This part closes a drone's battery cartridge for good and holds cell and circuit board in place. Datum: middle of the case's front lower edge; y rearward, z up; mm.

- Case: PP, 19 x 63.9 outside, corners R1.3, walls 0.76, rim at z 10.44.
- The closed cartridge slides under guides at z 11.4.
- Cell: 12.6 g, 17 wide, long edges rounded R1.2, rear end at y 57.9, top at z 9.76. Foam pads 1 thick must be squeezed to about 0.7 behind it and, at y 20.4 and 45.4, on top. The pads are 14 wide; those on top are 5 long.
- Circuit board: top at z 5.65, y 0.85 to 6.35; keep it down near x ±6.
- Power socket: 8.4 wide, at the front, up to z 10.15.
- The cell warms in use; every gram counts.
- A fall of 1 m brings 0.12 J from the cell.
- 200,000 a year.

For a joint that is never opened, I weld PP to PP with ultrasound, which needs no screws and no glue. A tongue 0.8 mm deep runs round inside the case and overlaps its wall by 0.2 mm; that overlap melts and joins the two. The tongue is interrupted for the power socket.

The plate is 0.76 mm thick, so the cartridge is 11.2 mm high and passes under the guides with 0.2 mm. Its upper edges are chamfered by 0.45 mm to lead in.

Sixteen slots of 2.4 x 9 mm let heat out and save about 0.2 g. They leave solid strips 5.8 mm wide where the 5 mm pads press.

A wall 14 mm wide hangs 0.7 mm behind the cell and squeezes the rear pad. Two sloping braces behind it take the cell's push in a fall. Two fingers end 0.05 mm above the board and keep it on its ribs.

The part in build123d (millimetres):

```python
"""Battery lid."""

from build123d import *

DRAFT = 0.6
FIT, LEAD_IN = 0.15, 0.5  # half the tongue's gap on each side of the power socket, and the height of the slope that leads the wall past the rear pad
SIDES = (1, -1)
PACK_W = 19
PACK_H = 11.2
PACK_L = 57.4
HEAD_L = 6.5
PACK_WALL = 0.76
PACK_RIM = PACK_H - PACK_WALL
WELD_TONGUE, WELD_SHEAR = (0.7, 0.8), 0.2  # the lid's tongue, and what of it melts against the case's wall
LID_SLOT, LID_SLOT_PITCH, LID_SLOT_OFFSET = (2.4, 9), 4, 7.4  # a row of four on each side of a top pad
CELL, CELL_Y, CELL_Z, CELL_RAIL_X = (17, 50, 7.5), 7.9, 2.26, 6  # a 751750 pouch: 500 mAh at 290 Wh/l, 12.6 g at 2 g/cm3
TOP_PAD_Y = [CELL_Y + k * CELL[1] / 4 for k in (1, 3)]
CELL_PAD, PAD_ROOM = (14, 5, 1), 0.7  # foam, squeezed by 30% at both ends of the cell and over it
GUARD_BOARD, GUARD_BOARD_Y, GUARD_BOARD_Z = (17, 5.5, 0.8), 0.85, 4.85  # the cell's protection and charging board
PACK_SOCKET = (8.4, 5.5, 4.5)


def drafted(sketch, z0, z1, angle=DRAFT):
    """The sketch, true to size at z0, drawn to z1. It narrows on the way by the angle, or widens if that is negative."""
    solids = []
    for face in sketch.faces():
        prism = Solid.extrude(face.moved(Location((0, 0, z0))), (0, 0, z1 - z0))
        walls = [f for f in prism.faces() if abs(f.normal_at().Z) < 0.5]
        solids.append(prism.draft(walls, Plane((0, 0, z0), z_dir=(0, 0, z1 - z0)), angle) if angle else prism)
    return Part(solids)


def pads(size, *centres, r=0):
    with BuildSketch() as sketch:
        with Locations(*centres or [(0, 0)]):
            RectangleRounded(*size, r) if r else Rectangle(*size)
    return sketch.sketch


def profile(x0, x1, *corners):
    """A prism across the craft, from its outline in y and z."""
    with BuildPart() as prism:
        with BuildSketch(Plane.YZ.offset(x0)):
            Polygon(*corners, align=None)
        extrude(amount=x1 - x0, dir=(1, 0, 0))
    return prism.part


def twofold(x, y):
    return [(side * x, y) for side in SIDES]


def pack_plan(inset=0):
    length = PACK_L + HEAD_L
    return pads((PACK_W - 2 * inset, length - 2 * inset), (0, length / 2), r=1.3 - inset)


(tongue_t, tongue_h), back = WELD_TONGUE, CELL_Y + CELL[1] + PAD_ROOM
low, board_top, brace = CELL_Z + 1, GUARD_BOARD_Z + GUARD_BOARD[2], PACK_L + HEAD_L - PACK_WALL - tongue_t - back - 0.3
with BuildPart() as lid:
    add(drafted(pack_plan(), PACK_RIM, PACK_H))
    chamfer(lid.edges().group_by(Axis.Z)[-1], 0.45)
    # Slots lighten the face that lies inside the craft, and let the cell's heat out
    with BuildSketch(mode=Mode.PRIVATE) as slots:
        with Locations(*[(0, y) for y in TOP_PAD_Y]):
            with GridLocations(LID_SLOT_PITCH, 2 * LID_SLOT_OFFSET, 4, 2):
                RectangleRounded(*LID_SLOT, 0.8)
    add(drafted(slots.sketch, PACK_RIM, PACK_H, -DRAFT), mode=Mode.SUBTRACT)
    # The tongue of the shear joint, which the horn drives down inside the case's wall
    with BuildPart():
        add(drafted(pack_plan(PACK_WALL - WELD_SHEAR), PACK_RIM, PACK_RIM - tongue_h))
        chamfer(faces().sort_by(Axis.Z)[0].edges(), WELD_SHEAR + 0.1)
        add(drafted(pads((PACK_W - 2 * (PACK_WALL + tongue_t), PACK_L + HEAD_L - 2 * (PACK_WALL + tongue_t)), (0, (PACK_L + HEAD_L) / 2), r=0.4), PACK_RIM, PACK_RIM - tongue_h, 0), mode=Mode.SUBTRACT)
        add(drafted(pads((PACK_SOCKET[0] + 4 * FIT, 4)), PACK_RIM, PACK_RIM - tongue_h, 0), mode=Mode.SUBTRACT)
    # Two fingers keep the board on its ribs, and a braced wall takes the cell's rear pad
    add(drafted(pads((2, PACK_WALL), *twofold(CELL_RAIL_X, GUARD_BOARD_Y + 1.9)), board_top + 0.05, PACK_RIM, -DRAFT))
    add(profile(-CELL_PAD[0] / 2, CELL_PAD[0] / 2, (back - 0.05, PACK_RIM), (back + 0.03, low + LEAD_IN), (back + 0.35, low), (back + 0.8, low), (back + 0.9, PACK_RIM)))
    with BuildPart():
        add(drafted(pads((PACK_WALL, brace), *twofold(CELL_PAD[0] / 4, back + brace / 2 + 0.5)), low, PACK_RIM, -DRAFT))
        add(profile(-PACK_W, PACK_W, (back, PACK_RIM), (back, low), (back + 0.7, low), (back + brace, PACK_RIM)), mode=Mode.INTERSECT)

result = lid.part
```
